- Forms the sides and sealing face of a feeder's control box.
- Datum: middle of the box's back, outside; heights from its underside.
- Body: back, roof and floor in one 1.5 mm stainless piece, 241 wide, 415 high, 84 deep, to be closed all round.
- Lid: held by four screws into pressed-in standoffs of 7.1 body, 5 long. A foam strip 8 wide seals it.
- Must go in from the front afterwards: mounting rails 194 long and a circuit board of 190 × 100.
- Four 5 mm data leads leave the left side, as seen from the lid, 60 from the back, at heights of 37, 73, 109 and 145, through grommets for 12 mm holes.
- Damp air with ammonia; spray when the cabinet is open.
- 800 a year.

A foam seal needs one flat, unbroken face, so the face and both sides are a single sheet with two bends. It wraps the body's open edges, 244 wide outside and 415 high, and is welded to them all round. 1.52 mm 304 matches the body for that seam and resists ammonia.

The window is 196 × 387. The 194 rail is the longest thing to pass, and it clears by 1 at each end. What remains is a frame 24 wide at the sides and 14 at top and bottom, enough for the 8 mm strip all round.

The four standoff holes sit 111.5 from the middle, outside the strip, so the strip runs unbroken. Their threads are open to the inside, and whether spray creeps in along the screws is to be tested. The four 12 mm lead holes are cut in the left side only. Everything comes from one laser blank.

The part in FreeCAD (millimetres):

```python
"""Box front. x = 0 is the box's middle and y = 0 the outside of its back; its underside lies at z = 355."""

import FreeCAD as App
import Part
from FreeCAD import Vector

PX, PY = Vector(1, 0, 0), Vector(0, 1, 0)
SHEET = 1.52
BEND = 2
BOX_HALF = 122
BOX_LOW = 355
BOX_TOP = 770
BOX_DEPTH = 84
BOX_WINDOW = (196, 387)
BOX_MIDDLE = (BOX_LOW + BOX_TOP) / 2
BUS_Y, BUS_ZS, BUS_HOLE = 60, (392, 428, 464, 500), 12  # two readers, junction box, terminal's socket
LID_STANDOFF = 5
BOX_FACE = BOX_DEPTH + LID_STANDOFF + SHEET


def spots(way, *points):
    """Seats of fasteners: a point on the face under the head, and the way out of that face."""
    return [(Vector(*p), way) for p in points]


BOX_LID_HOLES = spots(PY, *((x, BOX_FACE, z) for x, z in ((-111.5, 400), (-111.5, 725), (111.5, 400), (111.5, 725))))
BUS_HOLES = spots(PX, *((BOX_HALF, BUS_Y, z) for z in BUS_ZS))


def holes(shape, seats, d, reach=10):
    return shape.cut([Part.makeCylinder(d / 2, 2 * reach, p - way * reach, way) for p, way in seats])


def block(half, depth, r):
    """A block as tall as the box, with its two upright edges at y = depth rounded."""
    box = Part.makeBox(2 * half, depth, BOX_TOP - BOX_LOW, Vector(-half, 0, BOX_LOW))
    edges = [
        e for e in box.Edges
        if abs(abs(e.CenterOfMass.x) - half) < 1e-3 and abs(e.CenterOfMass.y - depth) < 1e-3
    ]
    return box.makeFillet(r, edges)


def slab(width, height, r, centre, y0, y1):
    """A plate from y0 to y1 with rounded corners; its centre is given in x and z."""
    x, z = centre
    box = Part.makeBox(width, y1 - y0, height, Vector(x - width / 2, y0, z - height / 2))
    edges = [e for e in box.Edges if abs(e.CenterOfMass.y - (y0 + y1) / 2) < 1e-3]
    return box.makeFillet(r, edges)


face = BOX_DEPTH + SHEET
front = block(BOX_HALF, face, BEND + SHEET).cut(block(BOX_HALF - SHEET, BOX_DEPTH, BEND))
front = front.cut(slab(*BOX_WINDOW, 2, (0, BOX_MIDDLE), BOX_DEPTH - 1, face + 1))
front = holes(front, BOX_LID_HOLES, 7.1)
front = holes(front, BUS_HOLES, BUS_HOLE)

result = front.removeSplitter()
Part.show(result)
```
